- One of two posts that hold a 22 kg screen on a mobile robot, leaning back 15 degrees with it.
- Heights are along the post from its lower end.
- Frame plates on the outer side: M8 bolts from side to side at 20, 80, 276 and 336 mm.
- Diagonal brace on the outer side: M8 from side to side at 1,135 mm.
- Screen supports on the front: M8 from front to back at 435, 910 and 1,310 mm.
- Emergency stop bracket on the outer face: M5 at 932 and 1,088 mm, with feet 28 mm wide, screwed on from outside.
- It passes an opening 36 mm wide and 46 deep in the base's top.
- Loads: half the screen's weight, 30 N of wind, and a sideways push of 100 N at 1,010 mm.
- Left and right posts mirror each other. 40 a year.

Wind and the screen's weight hardly strain a braced post. The push on the stop button decides. It bends the post sideways with 100 x 0.674 = 67 N m at the upper frame bolt, even if the other post gives no help.

Square steel tube gives flat faces on all four sides for the plates and supports. At 30 x 30 x 1.2 mm, and with the bolt's hole taken out, the stress there is about 90 MPa against 235. The tube fits the opening with 3 mm at each side.

An M8 bolt would crush so thin a wall, so each bolt runs in a steel sleeve brazed through the tube. The holes are therefore 14.1 mm, through both walls, and leave about 8 mm of face on either side. The stop bracket's two holes are 7 mm for rivet nuts, in one wall only.

The tube is 1,340 mm long, sawn square and drilled in a jig. Turned half round, the same piece serves the other side.

CAD program (OpenSCAD, mm):

```openscad
// Upright. Along z, which counts up the leaning screen from its lower edge: the post's lower end is z = -385. Its outer side is +x, its front -y.

$fn = 96;

TOP_Z = 560;  // upper face of the top panel
CASTOR_H = 128;
RIVET_HOLE = 7;  // M5 rivet nut
RIVET_HEAD = 1;  // head height
TUBE = 25;
PLATE_T = 3;
TOP_PLY = 5;
LOW_Z = CASTOR_H + PLATE_T + TUBE / 2;
HIGH_Z = TOP_Z - TOP_PLY - RIVET_HEAD - TUBE / 2;
TILT = 15;  // leans back
SCREEN_Z = 570;
SCREEN_H = 1450;
SCREEN_T = 65;
VESA = [300, 400];  // VESA 400 x 300, M8, turned upright
VESA_Z = [for (k = [-1, 1]) SCREEN_H / 2 + k * VESA[1] / 2];
MAST = 30;
MAST_WALL = 1.2;
MAST_R = 2.5;
MAST_FOOT = -385;
MAST_LENGTH = 1340;
SPACER_L = 20;
SPIGOT_L = 2.5;
WEB_Y = SCREEN_T + SPIGOT_L + SPACER_L + PLATE_T;  // back of the rails and the ledge
MAST_Y = WEB_Y + MAST / 2;
MAST_BOLT_RISE = 46.5;  // first bolt from a rail's centre line
MAST_BOLT_GAP = 60;  // the second along the mast
SLEEVE_HOLE = 14.1;
BRACE_Z = 750;
LEDGE_BOLT_Z = 50;
STOP_Z = 625;
STOP_SCREW_GAP = 156;

// How far up the screen's frame a height above the road lies.
function up_mast(height, y = MAST_Y) = (height - SCREEN_Z + y * sin(TILT)) / cos(TILT);

LOW_BOLT = up_mast(LOW_Z + MAST_BOLT_RISE);
HIGH_BOLT = up_mast(HIGH_Z - MAST_BOLT_RISE);
MAST_BOLTS = [LOW_BOLT, LOW_BOLT + MAST_BOLT_GAP, HIGH_BOLT - MAST_BOLT_GAP, HIGH_BOLT];
FACE_BOLTS = concat([LEDGE_BOLT_Z], VESA_Z);
STOP_SCREWS = [for (k = [-1, 1]) STOP_Z + k * STOP_SCREW_GAP / 2];
eps = 1;

module rounded_square(size, r) {
    offset(r = r) square(size - 2 * r, center = true);
}

module tube_section(size, wall, r) {
    difference() {
        rounded_square(size, r);
        rounded_square(size - 2 * wall, r - wall);
    }
}

difference() {
    translate([0, 0, MAST_FOOT])
        linear_extrude(MAST_LENGTH) tube_section(MAST, MAST_WALL, MAST_R);

    for (z = concat(MAST_BOLTS, [BRACE_Z]))
        translate([0, 0, z]) rotate([0, 90, 0])
            cylinder(h = MAST + 2 * eps, d = SLEEVE_HOLE, center = true);

    for (z = FACE_BOLTS)
        translate([0, 0, z]) rotate([90, 0, 0])
            cylinder(h = MAST + 2 * eps, d = SLEEVE_HOLE, center = true);

    // rivet nuts in the outer wall
    for (z = STOP_SCREWS)
        translate([0, 0, z]) rotate([0, 90, 0])
            cylinder(h = MAST / 2 + eps, d = RIVET_HOLE);
}
```
